Twelve thousand hollow motor shafts a year are needed for robot joints, each passing 2.4 N m at 3030 rpm round a slowly turning 19 mm cable tube. From the housing's mouth (z = 0) the shaft carries a gear cam of 24 mm bore at z = -2.5 to 7.5, a magnet ring of 51 mm bore at 42 to 69, an encoder ring of 24 mm bore at 83 to 89, and a brake disc on a 24 mm tolerance ring from 89 to 98. It runs in two 25 x 37 x 7 mm ball bearings at z = 30 to 37 and 71.8 to 78.8; the front one must locate it both ways against 120 N from the gear, while a spring pushes the rear one forward. Seal lips rub on 24 mm at about z = -5 and on 25 mm at about z = 25.

Seal lips rub at about 4 m/s and four rings need close seats, so the shaft is steel: 42CrMo4 turned from heat-treated bar, with hardened seal tracks and ground seats.

The bore is 20.5 mm, which clears the cable tube by 0.75 mm all round. That leaves walls under 2 mm at the 24 mm seats, yet 2.4 N m makes only about 2 MPa of shear at the front groove.

Diameters step so that each ring slides over the smaller seats before its own. The cam and encoder seats are 24.04 mm for a press fit, and the journals 25.01 mm. The front journal begins at z = 7.5 mm, because a seal runs on it too, so the front bearing is pressed along it for over 20 mm. A shoulder at z = 37 and a circlip groove in front of the front bearing hold it both ways. A second groove at z = 98 keeps the brake disc on.

The magnet ring is bonded on a 50.95 mm hub against a 54 mm collar, which sets its position. The hub is solid down to the bore. That is simple to turn, but it weighs about 0.36 kg and adds inertia.

CAD program (CadQuery, mm):

```python
"""Large rotor shaft."""

import cadquery as cq

GAP = 0.5  # between a housing's mouth and the rim that it turns against
SLIP = 0.04  # off a pilot's diameter
BOND = 0.05  # glue line, on the diameter
JOURNAL = 0.01  # k5 under a ball bearing
CLIP_PLAY = 0.1  # a groove over its circlip
LEAD_IN = 0.5

spline_width, tight = 10, 0.04  # strain wave gear
cross_at, cross_pilot = 9, 1.5  # crossed roller bearing
seat, back, plate = 37, 76, 6  # faces of the stator ring, and the bearing plates on them
stack, stack_at, rotor = 23, 44, 51  # frameless motor
ball_bore, ball_width, ball_ring = 25, 7, 28.8
washer = 1.7  # wave washer: working height
seal_width, shaft_bore = 4, 20.5
circlip_thick, circlip_root = 1.2, 22.9  # DIN 471
ball_clip_thick, ball_clip_root = 1.2, 23.9  # DIN 471 at the front bearing

BALL_LIP = 1.5
GEAR_ROOM = 1.5  # in front of the wave generator
MAGNET_OVERHANG = 2
MOTOR_RING = (1, 7)
STAR_DISC = (14, 16)
SHAFT_END = 19  # behind the rear plate

spline_at = cross_at - cross_pilot - spline_width
deck = back + plate  # outer face of the rear plate
front_ball = seat - ball_width
rear_ball = deck - BALL_LIP - washer - ball_width
hub_seat = ball_bore - 1  # nose seal, wave generator and tolerance ring on the rotor shaft
nose_floor = spline_at - GEAR_ROOM - seal_width  # of the nose seal's seat in the output flange

# The ground seats: nose seal, wave generator, front bearing with its seal, rear bearing, encoder ring, tolerance ring
track, wave_seat, journal = hub_seat - SLIP, hub_seat + tight, ball_bore + JOURNAL
nose, wave_end = nose_floor + GAP, spline_at + spline_width
ring, ring_end, end = deck + MOTOR_RING[0], deck + MOTOR_RING[1], deck + SHAFT_END

waist, hub, edge = ball_ring - 0.3, rotor - BOND, 0.3
magnets, collar = stack_at - MAGNET_OVERHANG, stack_at + stack + MAGNET_OVERHANG

# Half section, from corners (diameter, z)
corners = [
    (shaft_bore, nose + 0.3), (shaft_bore + 2 * 0.3, nose),
    (track - 2 * (edge + 0.3), nose), (track, nose + edge + 0.3),
    (track, spline_at - GAP), (wave_seat, spline_at), (wave_seat, wave_end),
    (journal - 2 * 0.2, wave_end), (journal, wave_end + 0.2),
    (journal, seat), (waist, seat), (waist, magnets),
    (hub - 2 * LEAD_IN, magnets), (hub, magnets + LEAD_IN),
    (hub, collar), (rotor + 3, collar), (rotor + 3, collar + 1.2), (waist, collar + 1.2),
    (waist, rear_ball), (journal, rear_ball),
    (journal, ring - 0.2), (journal - 2 * 0.2, ring),
    (wave_seat, ring), (wave_seat, ring_end), (hub_seat, ring_end),
    (hub_seat, end - edge), (hub_seat - 2 * edge, end),
    (shaft_bore + 2 * 0.3, end), (shaft_bore, end - 0.3),
]

shaft = (
    cq.Workplane("XZ")
    .polyline([(diameter / 2, z) for diameter, z in corners])
    .close()
    .revolve(360, (0, 0, 0), (0, 1, 0))
)

# Between its circlip and the shaft's shoulder, the front bearing takes the wave generator's thrust both ways.
ball_clip_width = ball_clip_thick + CLIP_PLAY
circlip_width = circlip_thick + CLIP_PLAY
for root, start, width in (
    (ball_clip_root, front_ball - ball_clip_width, ball_clip_width),
    (circlip_root, deck + STAR_DISC[1], circlip_width),
):
    groove = (
        cq.Workplane("XY", origin=(0, 0, start))
        .circle(ball_ring / 2)
        .circle(root / 2)
        .extrude(width)
    )
    shaft = shaft.cut(groove)

result = shaft
```
